This door covers the whole front of a 280 x 400 mm wall box that gets hosed down (IP66). Volume is 4,000 a year.

Take the centre of its outer face as datum. The body's front rim lies 23 mm behind it. The sealing lip is 5.7 mm behind it, and a foam gasket 10 mm wide is bonded to the door, centred 20 mm in from the box's outline. The gasket pushes outward with up to 240 N in all.

The hinge axis is vertical, 133 mm left of the datum and 13 mm behind it. Hinge leaves are welded to the inside face. The door must swing at least 105 degrees without touching the rim on the way.

A latch sits 95 mm to the right at mid-height. Its barrel is 22 mm across with two horizontal flats 19.9 mm apart, and its 24 mm shoulder lands on the outer face. Turning the latch must not turn the barrel. Jets from the side should not strike the gasket.

A pan gives the door stiffness and shields the gasket in one piece. It is 1.5 mm DC01, laser-cut, folded on four sides, then welded and ground at the mitred corners. At 279 x 399 mm it stands 0.5 mm inside the body's outline all round.

The swing sets the skirt's depth. At 18.5 mm, the skirt's edge is 8.5 mm from the hinge axis and the rim is 10 mm away, so it passes with 1.5 mm. It still reaches 12.8 mm behind the sealing lip, which keeps side jets off the foam.

The latch's cut-out is 22.5 mm round with flats 20.1 mm apart. The flats hold the barrel against the screwdriver's torque with 0.2 mm of play, and the 24 mm shoulder still covers the hole. The cut-out lies over 30 mm from the nearest fold, so bending doesn't pull it out of shape.

The model, in CadQuery:

```python
"""Door."""

import math

import cadquery as cq

WIDTH = 280
HEIGHT = 400
SHEET = 1.5
BEND = 1.5  # inside radius
EDGE = BEND + SHEET  # outside radius
WELD_GAP = 0.1  # at each side of a mitre; the welds that fill the mitres are not drawn
DOOR_INSET, SKIRT = 0.5, 18.5
DOOR_W, DOOR_H = WIDTH - 2 * DOOR_INSET, HEIGHT - 2 * DOOR_INSET
LATCH_X = WIDTH / 2 - 45
CUTOUT_D, CUTOUT_FLATS = 22.5, 20.1


def skirt_section():
    """Section of the sheet from the door's edge to its face; x runs inward from the outside."""
    outer = EDGE - EDGE * math.sqrt(0.5)
    inner = EDGE - BEND * math.sqrt(0.5)
    return (
        cq.Workplane("XY")
        .moveTo(0, SKIRT)
        .lineTo(0, EDGE)
        .threePointArc((outer, outer), (EDGE, 0))
        .lineTo(EDGE, SHEET)
        .threePointArc((inner, inner), (SHEET, EDGE))
        .lineTo(SHEET, SKIRT)
        .close()
    )


def mitre():
    """Point, direction and set-back along the section, so that two such strips meet edge to edge."""
    radius = BEND + SHEET / 2
    places = [((SHEET / 2, SKIRT), (0, -1))]
    for angle in (0, 30, 60, 90):
        c, s = math.cos(math.radians(angle)), math.sin(math.radians(angle))
        places.append(((EDGE - radius * c, EDGE - radius * s), (s, -c)))
    return [(p, way, p[0] + abs(way[1]) * SHEET / 2 + WELD_GAP) for p, way in places]


def mitred_strip(length):
    """A folded edge of the skirt's section, along z and mitred at both ends."""
    strip = skirt_section().extrude(length / 2, both=True)
    for end in (-length / 2, length / 2):
        wires = [
            cq.Workplane(cq.Plane(origin=(x, y, end), xDir=(0, 0, 1), normal=(*way, 0)))
            .rect(2 * set_back, 1.5 * SHEET)
            .val()
            for (x, y), way, set_back in mitre()
        ]
        strip = strip.cut(cq.Workplane(obj=cq.Solid.makeLoft(wires, True)))
    return strip.val()


def double_d(diameter, flats):
    return cq.Sketch().circle(diameter / 2).rect(2 * diameter, flats, mode="i")


side = mitred_strip(DOOR_H).moved(cq.Location(cq.Plane.named("XZ", (-DOOR_W / 2, 0, 0))))
end = mitred_strip(DOOR_W).moved(cq.Location(cq.Plane.named("YZ", (0, -DOOR_H / 2, 0))))

door = cq.Workplane("XY").box(
    DOOR_W - 2 * EDGE, DOOR_H - 2 * EDGE, SHEET, centered=(True, True, False)
)
for strip in (side, end):
    edge = cq.Workplane(obj=strip)
    door = door.union(edge).union(edge.rotate((0, 0, 0), (0, 0, 1), 180))

cutout = (
    cq.Workplane("XY", origin=(LATCH_X, 0, 0))
    .placeSketch(double_d(CUTOUT_D, CUTOUT_FLATS))
    .extrude(SHEET)
)

result = door.cut(cutout)
```
